An aluminium finger segment swings through 90° on a 4.96 mm steel axle and needs a bearing surface in each of its two cheeks. The cheeks are 4.15 mm thick, with a round hub 8.6 mm across, and a link moves in the slot between them. Their outer faces run 0.1 mm from the walls of a fork. Together the two bearings carry about 300 N when the fingertip is knocked. There are no seals, only grease in a dry room. A hand has eight of them, which makes 320 a year.

Greased phosphor bronze suits slow swinging under load, and a plain ring is quick to turn from bar.

The hub is only 8.6 mm across, so the wall must be thin. With a 5 mm bore and a nominal 6.5 mm outside the bush has a wall of 0.75 mm and leaves 1.05 mm of aluminium round it. The outside is 0.03 mm oversize for a press fit, and 0.3 mm chamfers on both ends lead it in.

Length is 3.95 mm, 0.2 mm less than the cheek. Pressed flush with the outer face, it touches the fork only when the whole cheek does, and it ends short of the slot where the link moves. A flange would have taken up the 0.1 mm of side play.

Pressure under the knock is 300 / (2 × 5 × 3.95) = 7.6 MPa, low for bronze.

The part in CadQuery (millimetres):

```python
"""Knuckle bush."""

import cadquery as cq

EDGE = 0.3  # chamfer of the bright edges and of the mouths of fits
PRESS = 0.03  # interference of bushes and spigots
PHALANX_WIDTH = 14.4
CRANK_SLOT = 6.1
KNUCKLE_AXLE = (5, 3, 6.5, 0.8, 2.5)
KNUCKLE_BUSH = 6.5
BUSH_SHORT = 0.2  # a bush is pressed flush with the flank and ends so far short of the slot

outside = KNUCKLE_BUSH
bore = KNUCKLE_AXLE[0]
length = (PHALANX_WIDTH - CRANK_SLOT) / 2

result = (
    cq.Workplane("XY")
    .circle((outside + PRESS) / 2)
    .extrude(length - BUSH_SHORT)
    .faces("<Z or >Z")
    .edges()
    .chamfer(EDGE)
    .faces(">Z")
    .workplane()
    .hole(bore)
)
```
